The pin carries a 7 g antenna rod through one 133° swing and also takes its 1090 MHz signal to a spring contact, which presses on the pin's front end with 0.6 N. All positions count from the front face of the rod's holder: the holder's reamed 2.00 mm bore runs 6 mm back, followed by a loose bush of 4.2 mm with the same bore and a fixed cheek with a 2.00 mm hole from 10.3 to 12.6 mm; in front, a fixed cheek has a 3.00 mm hole from 0.1 to 2.6 mm, and the contact is at mid-stroke 2.7 mm out. It must go in from the front by hand and then be locked in the holder and joined electrically to the rod inside it; a 1 mm hole leads to the bore 3 mm back. Launch puts 4 N on it, in vacuum; 12 a year.

Three jobs share one axis, so the pin has three diameters, all turned in one set-up to run true. Stainless 303 machines well, and gold plating gives the spring contact a clean face.

- The front journal is 2.92 mm, with 0.08 mm of play in its cheek. It is 2.7 mm long, so its end meets the contact at mid-stroke. Its shoulder lands on the holder and sets the depth.
- The seat is 1.97 mm in the 2.00 mm bore: it slides in by hand and stays well centred.
- The tail is 1.92 mm, free in the bush and the rear cheek. It ends 0.2 mm inside that cheek.

A groove 1.1 mm wide and 1.7 mm in diameter lies under the 1 mm hole. Conductive epoxy injected there locks the pin lengthwise and joins it electrically to the rod. The tail's end is chamfered to find the holes.

CAD program (CadQuery, mm):

```python
"""Pivot pin. Its rear end is at z = 0 and z runs to the front; the front face of the rod's holder is at z = 12.4.
ROD_Y and PIVOT_Y count to the rear, from 1 mm behind that face."""

import cadquery as cq

ROD_Y = 2
HUB_W = 6
PIVOT_Y, PIVOT_BORE, JOURNAL_BORE, PIVOT_PLAY, SEAT_PLAY = (-3.7, 11.4), 2, 3, 0.08, 0.03
BOND_W = 1.1
BOND_D = 1.7


def turned(profile):
    """A solid of revolution from points (radius, length) that begin and end on the axis."""
    return cq.Workplane("XZ").polyline(profile).close().revolve(360, (0, 0, 0), (0, 1, 0))


PIVOT_L, PIVOT_SEAT = PIVOT_Y[1] - PIVOT_Y[0], [PIVOT_Y[1] - ROD_Y + k * HUB_W / 2 for k in (-1, 1)]
TAIL_R, SEAT_R, JOURNAL_R = (PIVOT_BORE - PIVOT_PLAY) / 2, (PIVOT_BORE - SEAT_PLAY) / 2, (JOURNAL_BORE - PIVOT_PLAY) / 2
PIVOT_PROFILE = [(0, 0), (TAIL_R - 0.3, 0), (TAIL_R, 0.3), (TAIL_R, PIVOT_SEAT[0] + 0.1), (SEAT_R, PIVOT_SEAT[0] + 0.6), (SEAT_R, PIVOT_SEAT[1]), (JOURNAL_R, PIVOT_SEAT[1]), (JOURNAL_R, PIVOT_L), (0, PIVOT_L)]

groove = (
    cq.Workplane("XY", origin=(0, 0, PIVOT_Y[1] - ROD_Y))
    .circle(PIVOT_BORE / 2)
    .circle(BOND_D / 2)
    .extrude(BOND_W / 2, both=True)
)
pin = turned(PIVOT_PROFILE).cut(groove)

result = pin
```
